Job: join the outer end of a motor strut to the wall of a drone's duct. Origin on the strut's axis, z up, radii from the duct's axis.

- Strut: flat oval tube, 30 high, 15 wide, ending at radius 226.5.
- Wall: radius about 233.7 at the strut, leaning out 0.02 per mm of height.
- Four M3 screws into the wall at y ±19, z -11 and +14.
- A tongue on the wall, 10 wide, supports the fitting from below; its top is at z -40.
- The strut and its fittings must enter the duct from above with 1.5 mm of room, then be fixed at the wall once the rotor is centred.
- Intake grid: two 2.9 mm thread-forming screws from below, 222 out from the duct's axis along the strut, y ±22; its top face is at z -28.
- Leads: a plug 9 x 21 on the axis, and a 13 mm grommet at z -25.
- Hard landing: 110 N down and 9 N m.
- 160 a year, outdoors.

The 1.5 mm of room decides the joint. The socket is 17 mm deep and the strut stops 1.5 mm short of its end, so the fitting can be pushed home dry, carried in, and drawn out to the wall by its screws. Adhesive then goes in through 2 mm ports, with a 0.15 mm glue line all round.

A curved back, an oval socket and screw bosses in one piece suit sintered PA12, printed socket up. The flange is 54 x 73 mm and follows the wall's lean. A notch in its lower edge, 10.4 mm wide and 3 mm deep with flared sides, finds the tongue and sets the height.

The socket's wall is about 2 mm. Its section modulus is about 1,200 mm³, so 9 N m gives 7 to 8 MPa. The upper screws lie 57 mm above the flange's lower edge and share about 160 N.

Two bosses at the sides take the grid's screws. The plug window and grommet hole are in every copy, so one part serves all four places.

The model, in FreeCAD:

```python
"""Strut fitting."""

import math
import FreeCAD as App
import Part
from FreeCAD import Vector

X = Vector(1, 0, 0)
Y = Vector(0, 1, 0)
UP = Vector(0, 0, 1)
SIDES = (-1, 1)
BOND = 0.15  # glue line
CLEAR = {2.2: 2.5, 2.9: 3.4, 3: 3.4, 4: 4.5}  # clearance holes
PILOT = {2.2: 1.7, 2.9: 2.3}  # pilot holes of thread-forming screws
THROAT_Z = 248
THROAT_SLOPE = 0.02
BORE_R = 233
SEAT_W = 10
SEAT_PLAY = 0.4
SEAT_NOTCH = 3
STRUT_Z = 285
STRUT_H = 30
STRUT_W = 15
FITTING_FACE, FITTING_W, FITTING_Z, SOCKET_DEPTH, SOCKET_WALL = 228, 54, (-43, 30), 17, 2.2
PLUG_WAY = (11, 23, 4)
STRUT_SCREWS = [(s * 19, z) for s in SIDES for z in (-11, 14)]
LOOM_DOWN = -25
LOOM_HOLE = 13
GUARD_Z = STRUT_Z + FITTING_Z[0] + SEAT_NOTCH
GUARD_H = 12
GUARD_TAB = (222, 22)


def block(x, y, z):
    """A box between three pairs of limits."""
    size = [abs(b - a) for a, b in (x, y, z)]
    return Part.makeBox(*size, Vector(min(x), min(y), min(z)))


def rounded_block(x, y, z, corner):
    """A block with its four edges along X rounded."""
    box = block(x, y, z)
    edges = [e for e in box.Edges if abs(e.tangentAt(e.FirstParameter).x) > 0.9]
    return box.makeFillet(corner, edges)


def bosses(points, way, d, length):
    """Cylinders that start at the points and run along way."""
    return [Part.makeCylinder(d / 2, length, Vector(*p), way) for p in points]


def throat(z):
    return BORE_R + THROAT_SLOPE * (z - THROAT_Z)


def oval(grow, x):
    """The strut's section, upright, grown all round."""
    r = STRUT_W / 2 + grow
    h = (STRUT_H - STRUT_W) / 2
    return Part.Face(Part.Wire([
        Part.LineSegment(Vector(x, r, -h), Vector(x, r, h)).toShape(),
        Part.Arc(Vector(x, r, h), Vector(x, 0, h + r), Vector(x, -r, h)).toShape(),
        Part.LineSegment(Vector(x, -r, h), Vector(x, -r, -h)).toShape(),
        Part.Arc(Vector(x, -r, -h), Vector(x, 0, -h - r), Vector(x, r, -h)).toShape(),
    ]))


def fitting(width, heights, corner, screws, wall_at, notch):
    """A socket for a strut on a flange that lies against the duct wall; wall_at gives the wall's radius by height, notch the height of the edge that meets the wall's tongue.

    It goes into the duct dry and pushed home on its strut, 1.5 clear of the wall. Its screws draw it out to the wall,
    and it is bonded through its ports once the rotor's tip gap is gauged.
    """
    face, mouth, inward = FITTING_FACE, FITTING_FACE - SOCKET_DEPTH, -math.copysign(1, notch)
    half = (SEAT_W + SEAT_PLAY) / 2
    flank = ((half + 1, notch), (half, notch + inward), (half, notch + inward * SEAT_NOTCH))

    p = rounded_block((face, face + 10), (-width / 2, width / 2), heights, corner)
    wall = Part.makeCone(wall_at(-50), wall_at(50), 100, Vector(0, 0, -50))
    wall.rotate(Vector(0, 0, 0), UP, 180)  # keeps the seam off the flange
    p = p.common(wall)
    p = p.fuse(oval(SOCKET_WALL, mouth).extrude(X * SOCKET_DEPTH)).removeSplitter()
    p = p.cut(oval(BOND, mouth).extrude(X * SOCKET_DEPTH))

    rim = [
        e for e in p.Edges
        if e.BoundBox.XMax < mouth + 0.01
        and e.BoundBox.YMax < STRUT_W / 2 + 1
        and e.BoundBox.YMin > -STRUT_W / 2 - 1
    ]
    p = p.makeChamfer(0.5, rim)

    outline = [Vector(face, y, z) for y, z in flank]
    outline += [Vector(face, -y, z) for y, z in flank[::-1]]
    tongue = Part.Face(Part.makePolygon(outline + outline[:1])).extrude(X * 10)
    w, h, r = PLUG_WAY
    plug_way = rounded_block((face, face + 10), (-w / 2, w / 2), (-h / 2, h / 2), r)
    p = p.cut([tongue, plug_way])
    p = p.cut(bosses([(mouth + 7, -STRUT_W, 0)], Y, 2, 2 * STRUT_W))
    return p.cut(bosses([(face, y, z) for y, z in screws], X, CLEAR[3], 10))


seat = GUARD_Z + GUARD_H - STRUT_Z
tabs = [(GUARD_TAB[0], s * GUARD_TAB[1], seat) for s in SIDES]

p = fitting(FITTING_W, FITTING_Z, 2, STRUT_SCREWS, lambda z: throat(STRUT_Z + z) - 0.03, FITTING_Z[0])
seats = bosses(tabs, UP, 8, 11)  # seats of the intake guard
for x, y, z in tabs:
    seats.append(block((x, FITTING_FACE), (y - 4, y + 4), (z, z + 11)))
p = p.fuse(seats).removeSplitter()
p = p.cut(bosses(tabs, UP, PILOT[2.9], 11))
p = p.cut(bosses([(FITTING_FACE, 0, LOOM_DOWN)], X, LOOM_HOLE, 10))

result = p.removeSplitter()
Part.show(result)
```
